- Closes the truck's inside off behind the slot through which a corner scanner looks out. 400 a year, left and right.
- Datum: floor, centreline, nose; x rearward, y outward.
- Stands on a plate whose top is at z 42, and is welded to it. The plate is open to a radius of 138 about x 195, y 0, so the liner's inner end hangs free. A brace crosses above it at y 168 to 178, down to z 183.
- Scanner: 60 x 60 body centred on x 105, y 330, with its window at z 90 to 130.
- The slot in the outer skin spans z 86 to 130 and ends at x 215; the skin's inner face is at y 398.
- A steered wheel sweeps a radius of 93 about x 195, y 0.
- The skin slides on lengthwise. Fittings inside it pass below z 60 and above z 160, reaching in to y 370.
- No load but knocks and dust.

The liner has to pass between a scanner and a swinging wheel, then reach the skin at the slot's end. A 2 mm DC01 strip, 130 high, does that with two bends.

Its long middle run lies at x 138 to 140, which leaves 3 mm behind the scanner's body. The inner end turns forward round the wheel and stays about 19 mm outside its sweep. The outer end runs at 45° to x 215 and stops 0.6 mm short of the skin.

Both corners of that outer end are cut away, 60 long and 30 high. The tongue left between them spans z 72 to 142, so it still covers the slot while the skin's fittings slide past above and below.

The part is symmetrical about its mid-height, so the same piece turned over serves the other side.

The part in CadQuery (millimetres):

```python
"""Slot liner. x and y count from the truck's datum; z = 0 is the liner's mid-height, 107 above the floor."""

import math

import cadquery as cq

WIDTH = 856
BUMPER_T = 28
HALF = WIDTH / 2 - BUMPER_T
BODY_Z = 32
SKIN = 2
SLOT_X = 215
MAST_Y = HALF - SKIN
BASE_T = 10
LINER_PATH, LINER_TOP = [(95, 55), (140, 110), (140, 321), (SLOT_X, MAST_Y - 2)], 172

half = (LINER_TOP - BODY_Z - BASE_T) / 2

# The metal lies to the left of the path; the end legs lean from the y axis.
start, bend_1, bend_2, end = LINER_PATH
lean_1 = math.atan2(bend_1[0] - start[0], bend_1[1] - start[1])
lean_2 = math.atan2(end[0] - bend_2[0], end[1] - bend_2[1])
far = [
    (start[0] - SKIN * math.cos(lean_1), start[1] + SKIN * math.sin(lean_1)),
    (bend_1[0] - SKIN, bend_1[1] + SKIN * math.tan(lean_1 / 2)),
    (bend_2[0] - SKIN, bend_2[1] + SKIN * math.tan(lean_2 / 2)),
    (end[0] - SKIN * math.cos(lean_2), end[1] + SKIN * math.sin(lean_2)),
]


def upright(point):
    """Selects the upright edge through a corner of the section."""
    return cq.selectors.NearestToPointSelector((*point, 0))


liner = (
    cq.Workplane("XY")
    .polyline([*LINER_PATH, *reversed(far)])
    .close()
    .extrude(half, both=True)
    .edges(upright(far[1]) + upright(bend_2))
    .fillet(SKIN)  # inside of the bends
    .edges(upright(bend_1) + upright(far[2]))
    .fillet(2 * SKIN)  # outside of the bends
)

fitting = cq.Workplane("XY").box(120, 10, 60).rotate((0, 0, 0), (0, 0, 1), 45)
for z in (-half, half):
    liner = liner.cut(fitting.translate((*end, z)))  # the shell's fittings slide past

result = liner
```
